- Body of a 750 W servo motor: holds the stator, joins the two end shields and sheds the heat.
- Datum: front joint face. The rear joint face is 93 mm behind it.
- Stator stack: steel, 74.08 to 74.17 mm across, from 27 to 82 mm; enters from the rear. A notch along its top is 3.1 mm wide, with its floor 35.4 mm from the axis.
- Shield spigots: front 72.95 mm across and 7.5 mm long, rear 74.95 mm and 6 mm. Each carries a 1 mm O-ring.
- Each shield has four M4 screws on an 83 mm circle, 31.5° up from the right as seen from behind, and every 90°. They reach in 12.2 mm in front and 9.7 mm behind.
- Four M5 screws with 8.5 mm heads stand on the diagonals of a 90 mm circle in front and are fitted from behind.
- Stay within 80 mm square. A 31 x 53 mm label goes on top.
- Peak torque 7.1 N m; up to about 120 °C; IP65.
- 20,000 a year.

The stator must stay centred, give up its heat and not turn, even hot. A 6063 extrusion conducts well and needs no draft. Its section brings the cooling grooves, the flat for the label and the corner notches for the M5 heads.

The bore steps from 73 to 74 to 75 mm. The stack passes the rear seat freely, shrinks into the 74 mm seat and stops on a 0.5 mm shoulder. At its loosest the grip is 0.065 mm. Aluminium outgrows steel by that much after 80 K (11 x 10⁻⁶ x 74 x 80), so two holes in the top take pressed 3 mm pins that reach into the notch. The label covers them.

The M4 threads are 15 mm deep and blind, outside the O-rings, so they open no path for water. Round the stator, the wall is 2.5 mm at the middle of each side.

The model, in FreeCAD:

```python
"""Housing. z = 0 is the front joint face; z runs rearward, y is up.

A size that ends in _AT is counted from the motor's mounting face, FLANGE_T in front of that joint.
"""

import math
import FreeCAD as App
import Part
from FreeCAD import Vector

FLANGE_T = 8
SCREW_PCD = 83
SHIELD_ANGLE = 31.5
PORT_THREAD = 15  # drilled and tapped in the solid, from the bore as datum
PORT_DRILL = (3.3, 18)
M4 = 4
LEAD_IN = 0.5
GLAND_LEAD = (0.3, 0.8)  # at the mouth of each bore that takes an O-ring: radial, and deep
REAR_SPIGOT = (6, 2.3)  # the rear shield's: length and wall; beyond its O-ring groove it bears on 3.3
HOUSING_L = 93
HOUSING_W = 79
HOUSING_NOTCH = 26.5
NOTCH_R = 6
HOUSING_EDGE_R = 1
GROOVE_W = 2.7
GROOVE_FIRST = 7.7
GROOVE_PITCH = 4.6
GROOVE_DEPTHS = (1.1, 2, 2.8, 3.8)  # from the middle of a side outward
GROOVE_SHALLOW = 0.6  # over a screw port, and in the corner notches
NOTCH_GROOVES = (33.2, 36.6)
NOTCH_GROOVE_W = 2
STATOR_SEAT_D = 74  # JS7
FRONT_SEAT_D = 73  # JS7
REAR_SEAT_D = 75  # JS7; the stator passes it without touching
REAR_SEAT_L = REAR_SPIGOT[0] + 0.5
HOUSING_AT = FLANGE_T
STACK_AT = 35
PIN = (3, 4)  # pressed through the housing under the label, into a notch behind the top tooth
PIN_GRIP = 0.02
PINS_AT = (50, 75)

ORIGIN = Vector(0, 0, 0)
AXIS_Y = Vector(0, 1, 0)
AXIS_Z = Vector(0, 0, 1)


def polar(radius, angle):
    return radius * math.cos(math.radians(angle)), radius * math.sin(math.radians(angle))


def lean(length, draft):
    return length * math.tan(math.radians(draft))


def pinwheel(angle):
    return [polar(SCREW_PCD / 2, angle + 90 * k) for k in range(4)]


SHIELD_PLACES = pinwheel(SHIELD_ANGLE)


def half_section(points):
    """A closed (r, z) outline to revolve about z."""
    corners = [Vector(r, 0, z) for r, z in points]
    return Part.Face(Part.makePolygon(corners + corners[:1]))


def tapped_outline(thread, drill, mouth, way):
    """(r, z) of a blind tapped hole on the axis, from its countersunk mouth to the drill's point."""
    (d, deep), (core, drilled) = thread, drill
    steps = [(d / 2 + 0.2, 0), (d / 2, 0.2), (d / 2, deep), (core / 2, deep), (core / 2, drilled), (0, drilled + lean(core / 2, 20))]
    return [(r, mouth + way * z) for r, z in steps]


def tapped_hole(thread, drill):
    """A blind tapped hole that goes down from z = 0."""
    return half_section([(0, 0), *tapped_outline(thread, drill, 0, -1)]).revolve(ORIGIN, AXIS_Z, 360)


def upright_edges(shape, length, distance):
    """The edges along z of a bar of that length, at that distance from the axis."""
    return [e for e in shape.Edges
            if abs(e.CenterOfMass.z - length / 2) < 1e-3
            and abs(math.hypot(e.CenterOfMass.x, e.CenterOfMass.y) - distance) < 1e-3]


def notched_square(width, notch, corner, length, root=NOTCH_R):
    """The body of housing and rear shield: a square whose corners are notched for the mounting screws."""
    body = Part.makeBox(width, 2 * notch, length, Vector(-width / 2, -notch, 0))
    body = body.fuse(Part.makeBox(2 * notch, width, length, Vector(-notch, -width / 2, 0))).removeSplitter()
    body = body.makeFillet(root, upright_edges(body, length, math.hypot(notch, notch)))
    return body.makeFillet(corner, upright_edges(body, length, math.hypot(width / 2, notch)))


def groove(x, y, width, height, radius):
    """A bar with rounded edges, centred on (x, y), as long as the housing."""
    bar = Part.makeBox(width, height, HOUSING_L, Vector(x - width / 2, y - height / 2, 0))
    return bar.makeFillet(radius, [e for e in bar.Edges if abs(e.CenterOfMass.z - HOUSING_L / 2) < 1e-3])


def housing_extrusion():
    """The extrusion: eight grooves in each side, four in top and underside, two in each wall of the corner notches."""
    face = HOUSING_W / 2
    grooves = []
    for side in range(4):
        cuts = []
        for way in (-1, 1):
            for k, depth in enumerate(GROOVE_DEPTHS):
                if side % 2 and k < 2:
                    continue  # the flat for the label; the underside is like it
                depth = GROOVE_SHALLOW if way > 0 and k == 3 else depth
                cuts.append(groove(face, way * (GROOVE_FIRST + k * GROOVE_PITCH), 2 * depth, GROOVE_W, min(depth - 0.1, 1)))
            for x in NOTCH_GROOVES:
                cuts.append(groove(x, way * HOUSING_NOTCH, NOTCH_GROOVE_W, 2 * GROOVE_SHALLOW, GROOVE_SHALLOW - 0.1))
        grooves += [c.rotated(ORIGIN, AXIS_Z, 90 * side) for c in cuts]
    return notched_square(HOUSING_W, HOUSING_NOTCH, HOUSING_EDGE_R, HOUSING_L).cut(grooves)


front, seat, rear = FRONT_SEAT_D / 2, STATOR_SEAT_D / 2, REAR_SEAT_D / 2
stop, step = STACK_AT - HOUSING_AT, HOUSING_L - REAR_SEAT_L
port = tapped_hole((M4, PORT_THREAD), PORT_DRILL)

housing = housing_extrusion()
bore = half_section([(0, 0), (front + GLAND_LEAD[0], 0), (front, GLAND_LEAD[1]), (front, stop), (seat, stop), (seat, step - 2 * LEAD_IN), (rear, step),
                     (rear, HOUSING_L - GLAND_LEAD[1]), (rear + GLAND_LEAD[0], HOUSING_L), (0, HOUSING_L)])
housing = housing.cut(bore.revolve(ORIGIN, AXIS_Z, 360))

ports = []
for x, y in SHIELD_PLACES:
    for z, turn in ((0, 180), (HOUSING_L, 0)):
        place = App.Placement(Vector(x, y, z), App.Rotation(AXIS_Y, turn))
        ports.append(port.transformed(place.toMatrix()))
housing = housing.cut(ports)

# for the stator's pins
pins = [Part.makeCylinder((PIN[0] - PIN_GRIP) / 2, HOUSING_W, Vector(0, 0, at - HOUSING_AT), AXIS_Y) for at in PINS_AT]
housing = housing.cut(pins)

result = housing
Part.show(result)
```
